Six joints in each arm, 3,600 pieces a year: we need the sliding catch that stops a spoked wheel when the current goes. Heights are along its axis from the carrier's top face, with the catch pressed down.

It slides 2.5 mm in a steel guide with a 7 mm bore, closed at -5 and open at 8. Above 4.8 the guide is cut away on the wheel's side. The spokes sweep past at 5.6 to 7.1, and their tips come within 1.8 mm of the catch's axis. Down, it must clear them; up, it must block them over their full thickness. A solenoid's plunger presses its top end at 15.6. A spring 3.6 mm across lifts it from the guide's floor; it is 6.5 mm long when pressed.

A caught spoke pushes sideways with about 85 N after a sharp first blow, at up to 3000 rpm. It must not be able to push the catch back down.

The catch has to vanish beside the spokes and then block them within 2.5 mm of travel. A stepped pin does that. It is turned from C45 bar, hardened against the blows and blackened.

- The body is 6.88 mm across and slides with 0.12 mm of play in the guide, whose wall backs it against the spokes.
- The stem is 2 mm, so the released pin leaves 0.8 mm to the spoke tips.
- The shoulder lies at 4.8 mm when down, 0.8 mm under the wheel, and at 7.3 mm when up, just past its far face.
- That shoulder is square and has no chamfer. A slope there would let a spoke press the pin down. Only the inner corner at the stem has a 0.5 mm radius.
- A 4 mm hollow, 6.5 mm deep, houses the spring inside the body and lightens it, so it rises faster.
- The stem ends at 15.6 mm, where the plunger meets it.

The model, in build123d:

```python
"""Brake pin."""

import math
from build123d import *

WHEEL_Z = 5.6
BRAKE_GAP = 0.8  # between the running spokes and the released pin
PIN_D = 7
PIN_STEM = 2
PIN_DEPTH = 5
PIN_HOLLOW = 4
SPRING_FITTED = 6.5
PILLAR = 11
SHORT_PILLAR = 6
BOARD_T = 1.6
DRIVE_PLATE_Z = PILLAR + BOARD_T + SHORT_PILLAR


def tan(angle):
    return math.tan(math.radians(angle))


def contour(corners):
    """Lines and arcs (start, end, radius; plus turns left) round corners (a, b), (a, b, chamfer) or (a, b, -fillet)."""
    stops = []
    for k, corner in enumerate(corners):
        here, size = Vector(*corner[:2]), (corner[2] if len(corner) > 2 else 0)
        back, on = ((Vector(*corners[j % len(corners)][:2]) - here).normalized() for j in (k - 1, k + 1))
        reach = size if size >= 0 else -size / tan(back.get_angle(on) / 2)
        stops.append((here + back * reach, 0))
        if size:
            stops.append((here + on * reach, math.copysign(size, on.cross(back).Z) if size < 0 else 0))
    return [((a.X, a.Y), (b.X, b.Y), r) for (a, _), (b, r) in zip(stops, stops[1:] + stops[:1]) if (b - a).length > 1e-6]


def sketch_of(corners, plane=Plane.XZ):
    with BuildSketch(plane) as sketch:
        with BuildLine():
            for start, end, radius in contour(corners):
                RadiusArc(start, end, -radius) if radius else Line(start, end)
        make_face()
    return sketch.sketch


def cutters(holes):
    solids = []
    for hole in holes:
        r = (hole.tap or hole.d) / 2
        side = [(r, -1)]
        if hole.counter:
            side = [(hole.counter[0] / 2, -0.01), (hole.counter[0] / 2, hole.counter[1]), (r, hole.counter[1])]
        if hole.sink:
            side = [(hole.sink / 2 + 0.2, -0.2), (r, hole.sink / 2 - r)]
        if hole.tap and hole.blind:
            side += [(r, hole.thread), (r := hole.d / 2, hole.thread)]
        end = [(r, hole.deep), (0, hole.deep + r / tan(70))] if hole.blind else [(r, hole.deep + 0.01), (0, hole.deep + 0.01)]
        outline = Wire.make_polygon([(a, 0, b) for a, b in [(0, side[0][1]), *side, *end]])
        solids.append(Plane(hole.at, z_dir=hole.way).location * Solid.revolve(Face(outline), 360, Axis.Z))
    return solids


PLUNGER_Z = DRIVE_PLATE_Z - 3


def brake_pin_section():
    """Drawn pressed down, as when the arm runs: only the thin stem stands beside the spokes. The shoulder is square, so that a spoke can't cam it down."""
    r, stem, low, shoulder, end = PIN_D / 2 - 0.06, PIN_STEM / 2, -PIN_DEPTH, WHEEL_Z - BRAKE_GAP, PLUNGER_Z
    return [(0, low + SPRING_FITTED), (PIN_HOLLOW / 2, low + SPRING_FITTED), (PIN_HOLLOW / 2, low), (r, low, 0.3), (r, shoulder), (stem, shoulder, -0.5), (stem, end, 0.3), (0, end)]


section = brake_pin_section()
holes = ()

with BuildPart() as piece:
    revolve(sketch_of(section), Axis.Z)
    if holes:
        add(cutters(holes), mode=Mode.SUBTRACT)

result = piece.part
```
